Design the claw that finishes each finger of an outdoor animatronic dinosaur. There are four on a figure, 120 a year, all identical.

The finger is soft foam over a 6 mm steel wire. Its end face is rounded, 37 mm high and 34 mm wide; take the centre of that face as datum, with "forward" square to it. The wire comes out 4.2 mm below the datum and climbs at 20° to forward. It ends 19.2 mm ahead of the face and 3 mm above the datum. The claw's root must stay within the face.

The forearm rocks gently, so the claw sees little more than its own weight, but a curious hand should not be able to twist or pull it off. It should hook downward.

Foam alone would let a claw be pulled off, so the wire has to hold it. A 6.2 mm bore follows the wire's line, starting 4.2 mm below centre and rising at 20°. It takes in about 20 mm of wire, with half a millimetre to spare at the end and 0.1 mm all round for glue. Because the wire is off centre and slanted, a twisted claw digs into the finger's end, which helps the glue to hold it.

The root is 28 mm across, inside the 34 × 37 mm face. From there the horn tapers through two more round sections to a 4 mm tip, 50 mm forward and 24 mm down. The first 22 mm stays thick, at 22 mm or more across, because the bore ends there. The least wall over the bore is just under 4 mm.

Resin printing makes the hook and the slanted bore in one go, where a drilled bore would need a jig to hold a curved part.

The model, in build123d:

```python
"""Finger claw."""

import math
from build123d import *

ABOVE = (Align.CENTER, Align.CENTER, Align.MIN)
FINGER = [(0, 32, 0, -30, 25, 0, 0.5, 2.7, 2.7, 0), (-30, 28, -22, -25, 24, 0, 0.5, 2.2, 2.2, 0), (-62, 10, -38, -28, 21, 0, 0.5, 2, 2, 0), (-78, -15, -50, -39, 17, 0, 0.5, 2, 2, 0)]


def tip_of(rows):
    """The frame on the end face of a limb that points toward -x."""
    (x1, z1), (x0, z0) = sorted((rows[-1][:2], rows[-1][2:4]), key=lambda end: end[1])
    return Pos((x0 + x1) / 2, 0, (z0 + z1) / 2) * Rot(0, math.degrees(math.atan2(x0 - x1, z0 - z1)), 0)


WIRE_D = 6
WIRE_FORE = 90
WIRE = Pos(0, 0, 4) * Rot(0, -29, 0)  # in a finger
FINGER_CLAW = [(0, 0, 0, 14), (22, -2, 12, 11), (40, -11, 35, 6), (50, -24, 55, 2)]


def horn(rows):
    """A curved, pointed horn that grows toward -x."""
    with BuildPart() as part:
        for forward, up, droop, radius in rows:
            with BuildSketch(Plane(Pos(-forward, 0, up) * Rot(0, -90 - droop, 0))):
                Circle(radius)
        loft(ruled=True)
    return part.part


with BuildPart() as claw:
    add(horn(FINGER_CLAW))
    with Locations(tip_of(FINGER).inverse() * WIRE * Rot(0, -90, 0)):
        Cylinder(WIRE_D / 2 + 0.1, WIRE_FORE + 0.5, align=ABOVE, mode=Mode.SUBTRACT)

result = claw.part
```
